Under a sheet-metal keyboard tray we need a stiff piece that joins it to the last pivot of its swing arm.

The pivot is a hardened 16 mm pin, fixed in your part and pointing down into the arm's bush. It must not stand above your part's top face, where the tray lies flat. Below, a bronze washer of 36 mm diameter bears on your underside round the pin. A disc spring at the pin's lower end presses the pivot together, and so pulls the pin down out of your part with 600 N.

From the pin's axis, the 2 mm tray has four holes for M4 screws at ±55 mm across and ±30 mm along. The screws are 10 mm long and come from above. The tray's front edge is 55 mm from the pin. A hand may press on the tray with 100 N, up to 272 mm from the pin. Sixty a year.

The hand's 100 N at 272 mm makes 27 N m, which the pin's seat must take with little depth. In 12 mm of 6061 the edge pressure is 6 × 27,200 / (16 × 12²) = 71 N/mm², still safe, so the plate needs no raised boss. The hole is reamed 0.02 mm under 16 mm and the pin pressed in flush with the top.

The outline is 130 × 80 mm with 10 mm corners. It carries the tray's screws 10 mm from each edge and stays 15 mm behind the tray's front. Across the pin's hole, 64 × 12² / 6 = 1,536 mm³ remains, and the load gives 18 N/mm².

The four M4 threads go right through. A 10 mm screw leaves 8 mm in them, two diameters. Both faces are milled, since tray and washer need them flat and parallel. Powder coating is masked at the fits.

The model, in CadQuery:

```python
"""Tray hub."""

import cadquery as cq

PRESS = 0.02
TRAY_HUB = (130, 80, 12)
TRAY_SCREWS = (110, 60)
PIVOT_BUSH = (16, 18, 24, 1)
PIVOT_HOLE = PIVOT_BUSH[0] - PRESS  # grips the pin with 1.8 kN or more, against the disc spring's 600 N

w, d, t = TRAY_HUB
hub = (
    cq.Workplane("XY")
    .box(w, d, t, centered=(True, True, False))
    .edges("|Z")
    .fillet(10)
    .faces(">Z")
    .workplane(origin=(0, 0, t))
    .hole(PIVOT_HOLE)
    .faces(">Z")
    .workplane(origin=(0, 0, t))
    .rarray(*TRAY_SCREWS, 2, 2)
    .hole(4)
)

result = hub
```
